- Anchors a door stay's pivot screw in the bottom flange of a sheet-steel door.
- The flange is 1.2 mm DC01, 18 deep from the door's face, with a bend whose inside ends 2.4 from that face. It has a 4.5 mm hole 11 from the face.
- The M4 pivot screw comes from above, through a steel sleeve 6 mm across that must stand on firm metal. The stay turns on the sleeve, and its middle may lie at most 5 above the flange.
- A push of 25 N on the open door's far edge, 252 from the hinge, is held by the stay 45 from the hinge: 140 N, sideways on the screw.
- The door is powder coated afterwards.
- 200 a year.

Even if the flange itself were threaded, an M4 screw would have only 1.2 / 0.7 = 1.7 turns in it, too few to hold it upright against 140 N from the side. A 3 mm plate gives it 4.3 turns and a firm seat for the sleeve.

The plate is 60 long, to spread the screw's tilting moment along the flange. It is 14 wide: centred on the hole, it reaches from 4 to 18 mm behind the door's face, clear of the bend and flush with the flange's edge.

It is DC01 like the door, so it spot-welds without trouble and takes the same powder coat. Laser cutting gives the outline, with corners of 2 mm, and the pilot hole for the M4 thread in its middle, 4 - 0.7 = 3.3 mm across. The program draws this hole at the thread's full 4 mm, so it must be reduced to 3.3 in the cutting file: cut at 4, it leaves nothing to tap. The part stays flat.

CAD program (FreeCAD, mm):

```python
"""Stay plate. Spot-welded into the door's bottom flange."""

import FreeCAD as App
import Part
from FreeCAD import Vector

STAY_PLATE = (60, 14, 3)

long, w, t = STAY_PLATE
plate = Part.makeBox(long, w, t, Vector(-long / 2, -w / 2, 0))
corners = [e for e in plate.Edges if e.BoundBox.ZLength > t / 2]
plate = plate.makeFillet(2, corners)
plate = plate.cut(Part.makeCylinder(4 / 2, t + 2, Vector(0, 0, -1)))

result = plate
Part.show(result)
```
